Inside each landing leg of a drone a rubber-like spring rod pushes up against the closed end of the leg's socket. A bolt crosses the leg near that end and must not carry the spring. Your part goes between.

The datum is the socket's floor; distances run down the leg.

- Leg: bore 17 mm.
- Bolt: M3, through the axis at 17.
- Spring: 14 mm in diameter, swelling to 16 when squeezed; free length 190, rate 15 N/mm.
- The moving piece at the spring's other end rests at 201.8 and comes 30 mm closer on landing.

With the leg at rest the spring should push with about 180 N, so at the end of the stroke it gives about 630 N. Grease is present. 400 a year, all alike.

The length follows from the spring. For 180 N it must be 12 mm short, so 178 mm long, and 201.8 - 178 leaves 24 mm for the seat. At that length the rest force is 183 N and the full-stroke force 633 N.

A plain cylinder of acetal fills the space. At 16.7 mm it drops into the 17 mm bore and supports the spring's whole face, and all but its rim when it swells to 16 mm. A 4.5 mm cross hole at 17 mm lets the M3 bolt through with 0.75 mm all round. The load therefore goes past the bolt into the floor: at the hole about 145 mm² remain, so 633 N gives 4.4 MPa and shortens the seat by a few hundredths of a millimetre.

It is turned from bar, faced to length and drilled in a jig. Both ends are chamfered by 0.5 mm.

The model, in FreeCAD:

```python
"""Spring seat. It takes the spring's push past the leg's bolt to the socket's floor."""

import FreeCAD as App
import Part
from FreeCAD import Vector

CLEAR = {2.2: 2.5, 2.5: 2.9, 3: 3.4, 4: 4.5, 5: 5.5, 6: 6.6}  # clearance holes
LEG_D = 20
LEG_WALL = 1.5
LEG_SOCKET_FLOOR = 18
LEG_PIN_AT = 35
GUIDE_D = LEG_D - 2 * LEG_WALL - 0.3
SPRING_SEAT_L = 24


def rod(start, end, d):
    """A round feature from point to point."""
    way = Vector(end) - Vector(start)
    return Part.makeCylinder(d / 2, way.Length, Vector(start), way)


LEG_BOLT_HOLE = LEG_PIN_AT - LEG_SOCKET_FLOOR

seat = Part.makeCylinder(GUIDE_D / 2, SPRING_SEAT_L)
seat = seat.makeChamfer(0.5, [e for e in seat.Edges if isinstance(e.Curve, Part.Circle)])
seat = seat.cut(rod((-GUIDE_D, 0, LEG_BOLT_HOLE), (GUIDE_D, 0, LEG_BOLT_HOLE), CLEAR[4]))

result = seat
Part.show(result)
```
